Under the corner of a robot carriage a drive pinion and a felt greasing pinion run on a rack. Keep fingers out from below, from behind and from the outer side. Datum: the drive pinion's axis at the carriage's underside; x forward, y outward from the rack, z up.

- Drive pinion: 110 mm diameter, with its end screw down to z = −73.
- Felt pinion: 76 mm diameter, centre at (108, −17), down to z = −54.
- Rack tooth tips at y = −47. Bed parts below reach z = −100.
- M6 threads in the underside at (57, 100) and (−111, −33).
- The carriage has a 196 mm bore round the drive's axis and is cut away behind and outside. There the drive's round spigot (174 mm) hangs at z = 32 and its flange (284 mm) at z = 46.
- A carriage beam closes the front at x = 147.
- It must come off without removing the drive.
- Grease and chips; 200 a year.

The guard is a pan with a floor and two walls, open toward the rack and toward the front, where the carriage's beam closes it. The floor's upper face is at z = −79, 6 mm below the pinion's screw, and its underside stays 17 mm above the bed. The outer wall leaves 11 mm to the pinion's teeth.

The outer wall's top is stepped to follow what hangs over it: it ends 2 mm below the carriage, 4 mm below the spigot's level and 5 mm below the flange's. One straight edge would either foul the carriage or leave an opening under the drive.

At the outer tab the wall's sheet is bent away at z = 0, 32 mm below the spigot. The pan alone would leave 26 mm free there between the high wall's end at x = 18 and the carriage's bore, and a finger would get through to the pinion's teeth, some 20 mm away. So a 3.42 mm plate is welded upright across the high wall's end and runs outward to y = 102, past the edge of the bore. It ends at z = 28 under the spigot and, from y = 89 on, at z = 41 under the flange. It clears the spigot by 3 mm and the flange and the carriage by 5 mm; the slot to the tab is 6 mm wide. A plate in line with the wall would still leave 11 mm between spigot and bore.

Two tabs bend outward from the walls to the M6 threads, so both screws are driven from below, outside the pan. Once they are out, the guard drops, moves back and slides away sideways.

It is laser cut from 3.42 mm DC01 and bent, the tabs first; then the plate is welded on and the whole powder coated. The corner between the walls stays open by a few millimetres, which saves a weld.

The part in FreeCAD (millimetres):

```python
"""Pinion guard. Here x runs from the robot's axis, y from the track's middle and z from the floor: the brief's datum is at (-592, 297.9, 330)."""

import FreeCAD as App
import Part
from FreeCAD import Vector

CLEAR = {6: 6.6, 8: 9, 10: 11}  # ISO 273, medium
DOWN = Vector(0, 0, -1)
AHEAD = Vector(1, 0, 0)
FAR = Vector(0, 1, 0)
DECK_UNDER = 330
PAN_T, PAN_X, PAN_Y, PAN_Z = 3.42, (-684, -449), (254, 366), 249  # the pinion guard is a pan round both pinions
PAN_LOW, PAN_MIDDLE, PAN_HIGH = 328, 358, 371  # its walls end under the seat, the drive's spigot and its flange
PAN_SILL, PAN_STEP_X, PAN_CORNER = 320, -658, 7
PAN_SIDE_TAB, PAN_REAR_TAB = (-568, -520, 408), (PAN_Y[0], 291, -715)  # from, to, reach
PAN_PLATE = (387, 400)  # welded across the high wall's end, it keeps fingers from passing over the side tab: step, reach
PAN_SIDE_LINE, PAN_REAR_LINE = ([across * edge + Vector(0, 0, PAN_Z), across * wall + Vector(0, 0, PAN_Z),
                                 across * wall + Vector(0, 0, DECK_UNDER - PAN_T / 2), across * reach + Vector(0, 0, DECK_UNDER - PAN_T / 2)]
                                for across, edge, wall, reach in ((FAR, *PAN_Y, PAN_SIDE_TAB[2]), (AHEAD, *PAN_X[::-1], PAN_REAR_TAB[2])))
BEND_RELIEF = 6
PINION_GUARD_SCREWS = [(-535, 398, DECK_UNDER), (-703, 265, DECK_UNDER)]


def slab(x0, x1, y0, y1, z0, z1):
    return Part.makeBox(x1 - x0, y1 - y0, z1 - z0, Vector(x0, y0, z0))


def strip(line, t, r):
    """The section of a sheet, bent square with inside radius r, about its middle line."""
    a, corner, b = line
    u, v = (a - corner).normalize(), (b - corner).normalize()
    middle = (u + v).normalize()
    centre = corner + (u + v) * (t / 2 + r)
    R = r + t
    a_in, a_out = a + v * (t / 2), a - v * (t / 2)
    b_in, b_out = b + u * (t / 2), b - u * (t / 2)
    edges = [
        Part.LineSegment(a_in, centre - v * r),
        Part.Arc(centre - v * r, centre - middle * r, centre - u * r),
        Part.LineSegment(centre - u * r, b_in),
        Part.LineSegment(b_in, b_out),
        Part.LineSegment(b_out, centre - u * R),
        Part.Arc(centre - u * R, centre - middle * R, centre - v * R),
        Part.LineSegment(centre - v * R, a_out),
        Part.LineSegment(a_out, a_in),
    ]
    return Part.Face(Part.Wire([e.toShape() for e in edges]))


def bent_sheet(line, way, start, end):
    section = strip(line, PAN_T, PAN_T)
    section.translate(way * start)
    return section.extrude(way * (end - start))


(rear, front), (inner, outer) = PAN_X, PAN_Y
parts = []
for line, way, (start, end), tab in ((PAN_SIDE_LINE, AHEAD, (rear + PAN_CORNER, front), PAN_SIDE_TAB),
                                     (PAN_REAR_LINE, FAR, (inner, outer - PAN_CORNER), PAN_REAR_TAB)):
    sill = Vector(line[1].x, line[1].y, PAN_SILL)
    parts.append(bent_sheet([*line[:2], sill], way, start, end))
    parts.append(bent_sheet([sill, *line[2:]], way, tab[0], tab[1]))
for x0, x1, z in ((rear + PAN_CORNER, PAN_STEP_X, PAN_HIGH), (PAN_STEP_X, PAN_SIDE_TAB[0] - BEND_RELIEF, PAN_MIDDLE), (PAN_SIDE_TAB[1] + BEND_RELIEF, front, PAN_LOW)):
    parts.append(slab(x0, x1, outer - PAN_T / 2, outer + PAN_T / 2, PAN_SILL, z))
parts.append(slab(rear - PAN_T / 2, rear + PAN_T / 2, PAN_REAR_TAB[1] + BEND_RELIEF, outer - PAN_CORNER, PAN_SILL, PAN_HIGH))
wall_end = PAN_SIDE_TAB[0] - BEND_RELIEF
for y0, y1, z in ((outer, PAN_PLATE[0], PAN_MIDDLE), (*PAN_PLATE, PAN_HIGH)):  # under the spigot, then beside it
    parts.append(slab(wall_end - PAN_T, wall_end, y0, y1, PAN_SILL, z))
guard = parts[0].multiFuse(parts[1:]).removeSplitter()
for at in PINION_GUARD_SCREWS:
    guard = guard.cut(Part.makeCylinder(CLEAR[6] / 2, PAN_T, Vector(*at), DOWN))

result = guard
Part.show(result)
```
